- A camera looks out through the side of a sealed box on a rolling desert rover. This part holds its window and seals the opening.
- Datum: the wall's outer face on the lens axis, outward positive.
- Wall: 8 mm thick here, flat, with a hole of 24.6 mm.
- Four M3 inserts in the wall at 20 mm radius, on the diagonals, in blind holes 6.5 mm deep; screws are M3 x 10 with heads 5.7 mm across.
- Window: a clear disc, 26 mm across and 2 mm thick.
- Seal: an O-ring of 27 mm inside and 2.5 mm cord, against the wall's face.
- Lens front at -5, 14 mm across. Keep 35° clear on every side of the axis, measured from its centre.
- Room: 60 mm across and 20 mm outward.
- Low sun must not glare into the lens, and brush must not scrape the window.
- Five a year, no moulds.

The view sets the bore. The window's seat is at +7, which is 12 mm in front of the lens, so a 20 mm opening clears 40° each side against the 35° asked. In front of the window the edge flares out to 30 mm.

The disc is bonded into a 26.6 mm pocket, 2 mm deep. Its face then lies 2 mm behind the rim at +11, where brush slides past it. The outer edge is rounded at 5 mm for the same reason.

A 24 mm spigot goes 8 mm into the wall and centres the part on the lens. Round it, a groove 2 mm deep squeezes the 2.5 mm cord by a fifth. The four screws lie outside the groove, so their holes need no seal of their own. Their heads sit in counterbores down to +5. All this fits in 50 mm across.

Sintered PA12 needs no mould for five a year. It is printed with its axis upright, so that pocket and groove come out round, then dyed black against glare.

CAD program (build123d, mm):

```python
"""Bezel."""

from build123d import *

PLAY = 0.3  # on sintered seats
LEAD_IN = 0.5
M3_CLEAR = 3.4
BEZEL_D, BEZEL_H, WINDOW_D, WINDOW_T = 50, 11, 26, 2
BEZEL_BORE, BEZEL_SPIGOT, BEZEL_SCREW_R, BEZEL_SEAT, WINDOW_Z, PORT_PAD = 20, 24, 20, 5, 7, 8
O_RING_BORE, O_RING_CORD, O_RING_GROOVE = 27, 2.5, (3.4, 2)


def turned(*outline):
    """A body of revolution about Z from (diameter, z) corners."""
    with BuildPart() as body:
        with BuildSketch(Plane.XZ):
            Polygon(*[(d / 2, z) for d, z in outline], align=None)
        revolve(axis=Axis.Z)
    return body.part


BEZEL_SCREWS = PolarLocations(BEZEL_SCREW_R, 4, 45).local_locations

with BuildPart() as bezel:
    add(turned(
        (BEZEL_BORE, -PORT_PAD), (BEZEL_SPIGOT - 2 * LEAD_IN, -PORT_PAD), (BEZEL_SPIGOT, LEAD_IN - PORT_PAD), (BEZEL_SPIGOT, 0),
        (BEZEL_D, 0), (BEZEL_D, BEZEL_H), (WINDOW_D + 4, BEZEL_H), (WINDOW_D + 2 * PLAY, WINDOW_Z + WINDOW_T),
        (WINDOW_D + 2 * PLAY, WINDOW_Z), (BEZEL_BORE, WINDOW_Z),
    ))
    fillet(bezel.edges().filter_by(GeomType.CIRCLE).group_by(Axis.Z)[-1].sort_by(SortBy.RADIUS)[-1], 5)
    width, depth = O_RING_GROOVE
    with BuildSketch():
        Circle((O_RING_BORE + O_RING_CORD + width) / 2)
        Circle((O_RING_BORE + O_RING_CORD - width) / 2, mode=Mode.SUBTRACT)
    extrude(amount=depth, mode=Mode.SUBTRACT)
    with Locations((0, 0, BEZEL_H)), Locations(*BEZEL_SCREWS):
        CounterBoreHole(M3_CLEAR / 2, 3.1, BEZEL_H - BEZEL_SEAT)

result = bezel.part
```
